- Shields the cable trunk where it leaves the top of a robot's turning body. Inside, the trunk twists by up to 172° each way.
- Stands on the collar (48 mm across) of a plastic liner, whose spigot above it is 41.4 mm across and 20 mm long.
- At the top a split rubber plug closes the pipe round the trunk. Its ribs are 42.9 mm across when free, and it is 16 mm long.
- The clip that holds the trunk begins 184 mm above the collar.
- A flat steel post stands 26 mm from the pipe's axis on one side, and a motor 31 mm from it on another.
- Keeps out fingers, spatter and splashes; no other load. Cables must not be cut at the rims.
- Yearly need: 300.

This is a length of tube with two good ends. Spatter rules out plastic, and steel would only add weight, so I start from drawn 6061 tube, 50 x 5 mm, and turn and bore it to size: a bore left as drawn can be out by more than the 0.1 mm by which it has to grip.

The bore is 41.3 mm, which grips the 41.4 mm spigot by 0.1 mm; the pipe pushes on and needs no screw. The same bore squeezes the plug's ribs by 1.6 mm, so it seals at the top. Outside it is 48 mm, flush with the collar it stands on and 2 mm clear of the post. The wall of 3.35 mm takes a knock without denting into the cables.

At 177 mm long it ends 7 mm below the clip, so little of the trunk is bare. The plug is 16 mm long, so it goes in before the clip, and the clip comes off before the plug can be drawn. All rims are chamfered by 0.5 mm to spare the cables. Anodising keeps the surface clean.

The model, in CadQuery:

```python
"""Standpipe on the robot's swivel axis, which is z. z = 0 lies under the foot of the robot's base; the liner's collar is at z = 263."""

import cadquery as cq

CASE_TOP = 256
STANDPIPE_D, STANDPIPE_BORE, STANDPIPE_TOP = 48, 41.3, 440

start = CASE_TOP + 7
edge = 0.5

result = (
    cq.Workplane("XY", origin=(0, 0, start))
    .circle(STANDPIPE_D / 2)
    .circle(STANDPIPE_BORE / 2)
    .extrude(STANDPIPE_TOP - start)
    .edges("%CIRCLE")
    .chamfer(edge)
)
```
